The base of an 810 kg mobile robot is a 20 mm steel plate, 917 mm wide and 1,492 mm long. At work it stands on four jacks, 810 mm apart across and 820 mm along, and it must not sag between them. Design the lengthwise stiffener for its top, one on each side.

Measured from the centre of the plate's top face:
- A battery flange ends 270 mm out, and a wheel slot begins 355 mm out.
- More than 638 mm from the middle lengthwise, a sheet floor hangs 98 mm above the plate.

Assume the whole 8 kN at mid-span, shared by the pair. The plate belongs to a welded steel frame, and the air is dry. We need 120 a year.

The job is bending stiffness in a strip 85 mm wide and 98 mm high, so I want a tall closed section that can be bought. A 40 × 80 mm hollow section with a 4 mm wall, set on edge, leaves room for a weld on both sides and 18 mm under the sheet floor. The next common height, 100 mm, would hit it.

The load gives 8,000 × 820 / 4 = 1.64 × 10⁶ N mm. Two beams have 2 × 16,700 mm³, so the stress is 49 MPa even if the plate did nothing. Welded on, the pair makes the plate about ten times as stiff.

S235 welds to the plate without special care. The beam is only sawn, to 1,380 mm, which stops 56 mm short of the plate at each end. It has no holes, since nothing is screwed to it.

The part in OpenSCAD (millimetres):

```openscad
// Floor beam, drawn about its own middle: z runs along it and y points up. On the plate, that middle lies 300 out from the centre and 40 above the top face.

$fn = 96;

BAR = 40;      // width of the hollow section
BAR_WALL = 4;  // wall of the hollow section
BAR_R = 6;     // outer corner radius of the hollow section
BEAM_H = 80;
BEAM_L = 1380;

eps = 0.01;

// Block w by l with upright corners of radius r.
module slab(w, l, z0, z1, r) {
    translate([0, 0, z0])
        linear_extrude(z1 - z0)
            offset(r)
                square([w - 2 * r, l - 2 * r], center = true);
}

// Hollow section along z.
module bar(w, h, z0, z1) {
    difference() {
        slab(w, h, z0, z1, BAR_R);
        slab(w - 2 * BAR_WALL, h - 2 * BAR_WALL, z0 - eps, z1 + eps, BAR_R - BAR_WALL);
    }
}

bar(BAR, BEAM_H, -BEAM_L / 2, BEAM_L / 2);
```
